- Job: a crank that carries one sprung road wheel of a tracked robot. Four per robot, 400 a year.
- Datum: pivot centre, x forward, z up.
- Pivot: turns on a bush of 5.95 mm diameter, with 3.2 mm between its shoulder and a washer.
- Wheel: M4 axle screw at (25, -13.5), wheel on the outboard side.
- Spring: hooks on a post with a 4 mm shank at (-3.5, 19), standing inboard and riveted flush outboard. It pulls towards (35, 29).
- Bump stop: a fixed rubber of 14 mm diameter centred at (29.8, 4.4). The arm must meet it after swinging up 12°.
- Neighbours: identical arms in the same plane at 51 mm pitch.
- Load: 47 N at the wheel as it meets the stop, about 230 N after a drop, acting 21 mm outside the arm's outer face.
- Works close to the floor, in dust.

The wheel stands well outside the arm, so a drop twists the plate as well as bending it. I take 3 mm stainless sheet and keep the outline broad between pivot and axle. By estimate it yields at about 310 N on the wheel; a drop test must confirm that.

Stainless needs no coating that dust or the bump rubber could rub off, and its reamed 6 mm eye can run directly on the bush.

The upper edge does a second job. It slopes down at 42° from a knee at (7.5, 9). After 12° of swing it stands at 30° and lies tangent to the rubber, 24 mm along. No separate striker is needed.

The arm reaches from 10 mm behind the pivot to about 32 mm ahead, which leaves several millimetres to the next one. It is a flat laser-cut piece. Only the pivot and post holes are reamed, and the post hole is countersunk outboard for the rivet.

The part in build123d (millimetres):

```python
"""Swing arm right, drawn flat from the pivot centre: y here is the brief's z, and z = 0 is the inboard face.

Right and left differ only in the face that is countersunk.
"""

import math
from build123d import *

RIGHT = -1
SHEET = 2
CLEAR = {2: 2.2, 2.5: 2.7, 3: 3.2, 4: 4.3}  # ISO 273 fine clearance holes
SHOE_IN = 3
SHOE_OUT = 4
WHEEL_D = 42
WHEEL_Z = SHOE_OUT + SHOE_IN + WHEEL_D / 2
PIVOT_Z = 41.5
PIVOT_D = 6
SWING_T = 3  # it yields at 310 N on the wheel
SWING_KNEE, SWING_SLOPE, SWING_EDGE_L = (7.5, 9), -42, 36  # the arm's upper edge, which meets the bump rubber
SWING_AXLE = (25, WHEEL_Z - PIVOT_Z)
SWING_POST = (-3.5, 19)
POST_FIT = 4
POST_HEAD = 5.6


def polar(radius, angle, centre=(0, 0)):
    return (centre[0] + radius * math.cos(math.radians(angle)), centre[1] + radius * math.sin(math.radians(angle)))


def outline(*corners, mode=Mode.ADD):
    """A polygon; a third number rounds that corner."""
    with BuildSketch() as shape:
        Polygon(*[c[:2] for c in corners], align=None)
        for c in corners:
            if len(c) > 2:
                fillet(shape.vertices().sort_by_distance((c[0], c[1], 0))[0], c[2])
    add(shape.sketch, mode=mode)


def holes(d, places=((0, 0),)):
    with Locations(*places):
        Circle(d / 2, mode=Mode.SUBTRACT)


def countersunk(d, mouth, *spots, depth=SHEET):
    with Locations(*spots):
        CounterSinkHole(d / 2, mouth / 2, depth, counter_sink_angle=90)


side = RIGHT

with BuildPart() as arm:
    with BuildSketch():
        outline((-10, 24.5, 5), (-10, -5.5, 10), (27, -23, 6), (*polar(SWING_EDGE_L, SWING_SLOPE, SWING_KNEE), 5), (*SWING_KNEE, 4), (2, 24.5, 3))
        holes(PIVOT_D)
        holes(CLEAR[4], [SWING_AXLE])
    extrude(amount=SWING_T)
    countersunk(POST_FIT, POST_HEAD, Pos(*SWING_POST, SWING_T) if side == RIGHT else Pos(*SWING_POST) * Rot(180, 0, 0), depth=SWING_T)

result = arm.part
```
